A bought planetary gearbox has to sit true on the pulley housing of a belt axis. Datum: the housing's side face, z outward along the pulley's axis.

- Housing: 86.6 mm wide, recess 75 mm in diameter and 3 mm deep, four M5 threads on a 64 mm square.
- Pulley shaft: a 29.8 mm collar ends at z = 1.5, followed by a 19 mm stub.
- Gearbox: 40 mm spigot, 3 mm long; four M5 threads, 8 mm deep, on a 52 mm circle. Its clamp hub, 36 mm in diameter, stands 11.5 mm out of the mounting face and must not touch the collar.
- The hub's clamp screw lies 13.3 mm off the axis, across it, 7.5 mm out of the mounting face, and is tightened after assembly.
- The gearbox body, 60 mm in diameter, covers its own screws from outside.
- Torque: 34.4 Nm peak. The overhung drive weighs 4 kg.
- 200 a year.

The clamp hub sets the thickness. It stands out 11.5 mm and the collar takes 1.5 mm, so a 14 mm flange leaves 1 mm between them.

Both fits are cut on one part: a 74.95 mm pilot, 2.8 mm high, for the housing and a 40 mm bore for the gearbox. Gearbox and pulley shaft then line up without adjustment. The flange is milled and bored from 6061, with an 85 mm square foot that stays inside the housing's outline.

The gearbox hides its own screw circle, so its four M5 screws enter from the pilot side. They are sunk to leave 6 mm of metal under the heads. The gearbox is therefore bolted to the flange first, and both go on the housing together with four M5 screws at the corners. Peak torque puts only 34.4 / (4 × 0.045) = 190 N across each of those.

A 9 mm hole from one edge leads the key to the clamp screw.

The model, in build123d:

```python
"""Drive flange. Centres the gearbox on the pulley housing, whose side face is z = 0; the HOUSING sizes are the flange's own."""

import math
from build123d import *

FLANGE_HOLES = 64
LEAD_IN = 0.5
HOUSING_FOOT = 85
HOUSING_T = 14
HOUSING_R = 5
PILOT_D, PILOT_H = 74.95, 2.8
GEAR_SPIGOT_D = 40
GEAR_PCD = 52
GEAR_SEAT = 8
OUTPUT_AT = 6.5
ACCESS_D, ACCESS_X, ACCESS_DEPTH = 9, -15.8, 32  # the key's way to a hub's screw
CLEARANCE = {3: 3.4, 4: 4.5, 5: 5.5, 6: 6.6}
COUNTERBORE = {4: 7.5, 5: 9.5, 6: 11}
DOWN = (Align.CENTER, Align.CENTER, Align.MAX)


class Turned(BasePartObject):
    """A contour of (diameter, z) revolved about z."""

    def __init__(self, contour, mode=Mode.ADD):
        super().__init__(Solid.revolve(Face(Wire.make_polygon([(d / 2, 0, z) for d, z in contour])), 360, Axis.Z), mode=mode)


def drill_point(d):
    return d / 2 / math.tan(math.radians(59))


def drilled(d, depth):
    Turned([(0, 0), (d, 0), (d, -depth), (0, -depth - drill_point(d))], mode=Mode.SUBTRACT)


def sunk(d, depth):
    Cylinder(d / 2, depth, align=DOWN, mode=Mode.SUBTRACT)


def counterbored(d, sink, depth):
    sunk(CLEARANCE[d], depth)
    sunk(COUNTERBORE[d], sink)


def facing(at, way, across=None):
    """A place whose z points along way."""
    return Plane(at, x_dir=across, z_dir=way).location


def grid(w, h):
    return [(-w / 2, -h / 2), (w / 2, -h / 2), (w / 2, h / 2), (-w / 2, h / 2)]


Y = Vector(0, 1, 0)
Z = Vector(0, 0, 1)
FOOT_HOLES = grid(FLANGE_HOLES, FLANGE_HOLES)
QUARTERS = ((1, 0), (0, 1), (-1, 0), (0, -1))
GEAR_HOLES = [(c * GEAR_PCD / 2, s * GEAR_PCD / 2) for c, s in QUARTERS]

with BuildPart() as part:
    Cylinder(PILOT_D / 2, PILOT_H, align=DOWN)
    chamfer(part.edges().sort_by(Axis.Z)[0], LEAD_IN)
    with BuildSketch():
        RectangleRounded(HOUSING_FOOT, HOUSING_FOOT, HOUSING_R)
    extrude(amount=HOUSING_T)
    Hole(GEAR_SPIGOT_D / 2)
    chamfer(part.edges(Select.LAST).sort_by(Axis.Z)[-1], LEAD_IN)
    with Locations(*[(x, y, HOUSING_T) for x, y in FOOT_HOLES]):
        sunk(CLEARANCE[5], HOUSING_T)
    with Locations(*[facing((x, y, -PILOT_H), -Z) for x, y in GEAR_HOLES]):
        counterbored(5, PILOT_H + GEAR_SEAT, PILOT_H + HOUSING_T)
    with Locations(facing((ACCESS_X, -HOUSING_FOOT / 2, OUTPUT_AT), -Y)):
        drilled(ACCESS_D, ACCESS_DEPTH)

result = part.part
```
